Under each paw of a rolling plush dog, an 18 mm ball must turn freely yet never come out. This part keeps it in and finishes the edge of the cloth sole. Zero is the floor.

- Ball centre: 9 mm up.
- Ball housing: an ABS barrel, 20.8 mm outside and 18.6 inside, ending at 8 mm. Its end has a ridge 0.4 mm high at 19.7 mm diameter.
- Sole: 1 mm cloth between 10 and 11 mm, backed by a hard flange at 11, with a 21 mm hole. The raw edge should be covered and held.
- Pull: 90 N downward on this part.
- Keep at least 4 mm off the floor with the paw upright, and clear of it with the paw tipped by 23°. Stay within 27 mm across.
- Four paws a dog: 400,000 a year.

An ABS moulding can be welded to the ABS barrel by ultrasound, which is quick and can't be undone by a child. An inner step at 8 mm meets the barrel's ridge. Once melted, the ridge gives a bond about 0.6 mm wide: π x 19.7 x 0.6 = 37 mm², or 2.4 MPa at 90 N.

The opening is 17.2 mm, 0.8 mm less than the ball. It lies low enough on the ball to leave about 0.2 mm of clearance there, so the ball doesn't rub when the paw stands upright.

The ring reaches from 5.4 to 10.25 mm. Its top squeezes the cloth by 0.25 mm against the flange, and its 24 mm lip covers the edge of the hole. Below the lip it tapers to about 22 mm, and with the paw tipped by 23° its lower edge still clears the floor by 1.5 mm.

Two low pads on its side, 6 mm wide, let the welding nest hold it.

The part in build123d (millimetres):

```python
"""Ball ring. It slips over the socket's barrel, is welded on its end, and nips the sole's edge against the flange."""

from build123d import *

CLOTH = 1  # knitted backing with its pile pressed flat
SOLE_Z = 11
NIP = 0.25  # by which the ring squeezes the cloth
BALL_D, BALL_PLAY, BALL_MOUTH = 18, 0.3, 17.2
CUP_D, CUP_LIP, RING_D, RING_Z = 24, 1.2, 22, 5.4
LUG_W, LUG_HIGH, LUG_ANGLE = 6, 0.3, 40  # two pads on the ring's side, by which the welding nest holds it
BARREL_D = 20.8
BARREL_Z = 8
CUP_Z = SOLE_Z - CLOTH + NIP


def turned(*points):
    """Revolves the outline (radius, height) about Z."""
    with BuildPart() as body:
        with BuildSketch(Plane.XZ):
            Polygon(*points, align=None)
        revolve(axis=Axis.Z)
    return body.part


def ring_body(grow=0):
    return turned((0, RING_Z), (RING_D / 2 - 0.5 + grow, RING_Z), (RING_D / 2 + grow, RING_Z + 0.6), (CUP_D / 2 - 0.35 + grow, CUP_Z - CUP_LIP), (CUP_D / 2, CUP_Z - CUP_LIP), (CUP_D / 2, CUP_Z), (0, CUP_Z))


step, seat = BARREL_D / 2 + 0.04, BALL_D / 2 + BALL_PLAY
with BuildPart() as lugs:
    add(ring_body(LUG_HIGH))
    Box(2 * CUP_D, LUG_W, 2 * (CUP_Z - CUP_LIP), rotation=(0, 0, LUG_ANGLE), mode=Mode.INTERSECT)
with BuildPart() as ring:
    add([ring_body(), lugs.part])
    add(turned((0, RING_Z), (BALL_MOUTH / 2, RING_Z), (BALL_MOUTH / 2, RING_Z + 0.4), (seat - 0.15, RING_Z + 1.7), (seat, BARREL_Z), (step, BARREL_Z), (step + 0.03, CUP_Z - 0.3), (step + 0.3, CUP_Z), (0, CUP_Z)), mode=Mode.SUBTRACT)

result = ring.part
```
